Upper arm that holds a hanging rotor on the right side of a one-seat multicopter.

- Datum: the craft's centre line; distances run outward, heights from the arm's middle.
- Keep clear of the pilot: nothing within 250 mm of the centre line.
- Underneath, welded: a 30 mm wide rail at 450, a prop's 48 × 35 mm cap at 350, a 68 mm round motor plate at 925.
- Rear face: a bracing rod at 915, at mid-height. Front face: another at 885, 10 mm lower. Both are held by M4 screws from the opposite face.
- Front face: a cloth deck's edge, riveted (4.8 mm) at 480, 595, 710 and 820, 6 mm above the middle.
- Front face: a battery box, held by one M6 through bolt at 305.
- Three 5.5 mm motor leads enter from the rear and leave downward between rail and prop, both times through a rubber grommet made for a 20 mm hole.
- Load: 186 N upward at 925, and 8.3 N m of torque.
- Two a year, used outdoors.

The rotor tries to tip the arm about the rail, and the prop, 100 mm further in, stops it: 186 × 475 / 100 = 880 N of push. The moment peaks over the rail at 88 N m. A 40 × 30 × 2 mm tube of 6061-T6, standing on its narrow side, takes that at about 31 MPa.

The arm runs from 270 to 975 mm. That leaves the pilot's space free, and covers the whole of the prop's cap.

The leads leave through a 20 mm hole in the lower wall at 398 mm. It weakens that wall, but the moment has dropped to about 51 N m at the hole's outer edge, which gives some 30 MPa. The entry hole, at 850 mm, is in the rear wall.

Bolt and rod screws each get one larger hole, 10.2 or 8.2 mm, for a sleeve that keeps the walls apart. Sawing and drilling make the whole part.

The part in CadQuery (millimetres):

```python
"""Right middle arm.

x = 0 is the craft's centre line, and the arm lies at negative x: a distance of 450 outward is x = -450.
y runs to the rear and z up, both from the arm's middle.
"""

import cadquery as cq

TUBE_W, TUBE_H, TUBE_R = 30, 40, 2
WALL = 2
BEAM_TIP = 975
ARM_GAP = 270
BOLT_HOLE = 6.6
SCREW_HOLE = 4.5
RIVET_HOLE = 4.9
ROD_SLEEVE_D = 8
BOLT_SLEEVE_D = 10
SLEEVE_PLAY = 0.2
ROD_TIP_X = 955
ROD_SKEW = 40
DECK_STAGGER = 30  # the rod on the front face sits this much further in than the one on the rear face
MID_ROD_X = ROD_TIP_X - ROD_SKEW
DECK_ROD_DROP = 10  # the rod in the deck's hem lies below the middle of the arms
MOTOR_INSET = 50
MOTOR_X = BEAM_TIP - MOTOR_INSET
LEAD_HOLE = 20
LEAD_ENTRY = 75  # from the motor's axis
TOP_EXIT_X = 398
DECK_RIVET_XS, DECK_RIVET_RISE = (480, 595, 710, 820), 6
BOX_X = 305


def drill(plane, origin, holes):
    """Cutters one wall deep. holes: (x, height on the plane, diameter)."""
    cutters = cq.Workplane(plane, origin=origin)
    for x, rise, d in holes:
        cutters = cutters.pushPoints([(x, rise)]).circle(d / 2)
    return cutters.extrude(WALL)


length = BEAM_TIP - ARM_GAP
bore = (
    cq.Workplane("YZ", origin=(-BEAM_TIP, 0, 0))
    .rect(TUBE_W - 2 * WALL, TUBE_H - 2 * WALL)
    .extrude(length)
)
tube = (
    cq.Workplane("YZ", origin=(-BEAM_TIP, 0, 0))
    .rect(TUBE_W, TUBE_H)
    .extrude(length)
    .edges("|X")
    .fillet(TUBE_R)
    .cut(bore)
)

# A sleeve goes in at one face, and stands on the far wall.
rear_holes = drill("XZ", (0, TUBE_W / 2, 0), [
    (-(MOTOR_X - LEAD_ENTRY), 0, LEAD_HOLE),
    (-MID_ROD_X, 0, ROD_SLEEVE_D + SLEEVE_PLAY),
    (-(MID_ROD_X - DECK_STAGGER), -DECK_ROD_DROP, SCREW_HOLE),
    (-BOX_X, 0, BOLT_HOLE),
])
front_holes = drill("XZ", (0, -TUBE_W / 2 + WALL, 0), [
    (-MID_ROD_X, 0, SCREW_HOLE),
    (-(MID_ROD_X - DECK_STAGGER), -DECK_ROD_DROP, ROD_SLEEVE_D + SLEEVE_PLAY),
    *[(-x, DECK_RIVET_RISE, RIVET_HOLE) for x in DECK_RIVET_XS],
    (-BOX_X, 0, BOLT_SLEEVE_D + SLEEVE_PLAY),
])

# The leads go in beside the motor, and come out underneath.
lead_exit = drill("XY", (0, 0, -TUBE_H / 2), [(-TOP_EXIT_X, 0, LEAD_HOLE)])

result = tube.cut(rear_holes).cut(front_holes).cut(lead_exit)
```
